Each axis of a small robot is pulled by a toothed belt. This part ties one run of the belt to the moving carriage: a toothed jaw presses the belt's flat back against it.

Datum: middle of the clamped length, on the belt's back, at the belt edge far from the carriage. x along the belt, y away from its back, z toward the carriage.

- Belt 15 mm wide, from z 0 to 15.
- Jaw 35 mm long, drawn up by two M3 screws along y at x ±11, z 18.5.
- Carriage face at z 24.5, with two M3 screws at x ±4.5, y 4.
- Guide blocks on the same carriage begin at y 8.65; a channel floor lies at z -2.5.
- No longer than 40 mm, to clear the pulley.
- Pull along the belt up to 210 N, either way.
- Three per robot, 900 a year.

This is a block with one flat face for the belt and one for the carriage, so it is milled from 6061-T6.

It is 35 mm long, like the jaw, so the belt is backed over the whole grip. Its face runs from the belt's far edge up to the carriage, 24.5 mm. In thickness the guide blocks allow 8.65 mm; I use 8, which leaves 0.65 mm of clearance and 2.5 mm of metal on each side of the M3 threads into the top.

Those top threads are 9 mm deep and would meet the jaw's threads if they shared a position. At x ±4.5 and ±11 their axes are 6.5 mm apart.

The belt pulls 17 mm from the carriage face, so 210 N tips the block with 3.6 N m. About the end of the face, the farther screw takes 3,570 x 22/(13² + 22²) = 120 N, which is little for an M3.

The part in FreeCAD (millimetres):

```python
"""Belt carrier. The axes point as in the brief, but its datum lies here at (0, 10.35, -1.5): y counts from midway between the belt's two runs, z from the guide rails' seat."""

import math
import FreeCAD as App
import Part
from FreeCAD import Vector

BELT_PITCH = 3
BELT_W = 15
BELT_BACK = 0.8
TEETH = 20
PITCH_R = TEETH * BELT_PITCH / (2 * math.pi)
BELT_MID = 6
TUNNEL_W = 23
CLAMP_L, CLAMP_T, JAW_SCREW_U, JAW_SCREW_W, CLAMP_SCREW_U = 35, 8, 11, 17, 4.5
CLAMP_V = round(PITCH_R + BELT_BACK, 2)
Y = Vector(0, 1, 0)
Z = Vector(0, 0, 1)


def both(size):
    return -size, size


def drill(shape, d, mouths, way, depth):
    return shape.cut([Part.makeCylinder(d / 2, depth, mouth, way) for mouth in mouths])


BELT_EDGE = BELT_MID - BELT_W / 2
JAW_SCREWS = [Vector(u, CLAMP_V, JAW_SCREW_W) for u in both(JAW_SCREW_U)]
CLAMP_SCREWS = [Vector(u, CLAMP_V + CLAMP_T / 2, TUNNEL_W) for u in both(CLAMP_SCREW_U)]

carrier = Part.makeBox(CLAMP_L, CLAMP_T, TUNNEL_W - BELT_EDGE, Vector(-CLAMP_L / 2, CLAMP_V, BELT_EDGE))
carrier = drill(carrier, 3, JAW_SCREWS, Y, CLAMP_T)
carrier = drill(carrier, 3, CLAMP_SCREWS, -Z, 9)

result = carrier
Part.show(result)
```
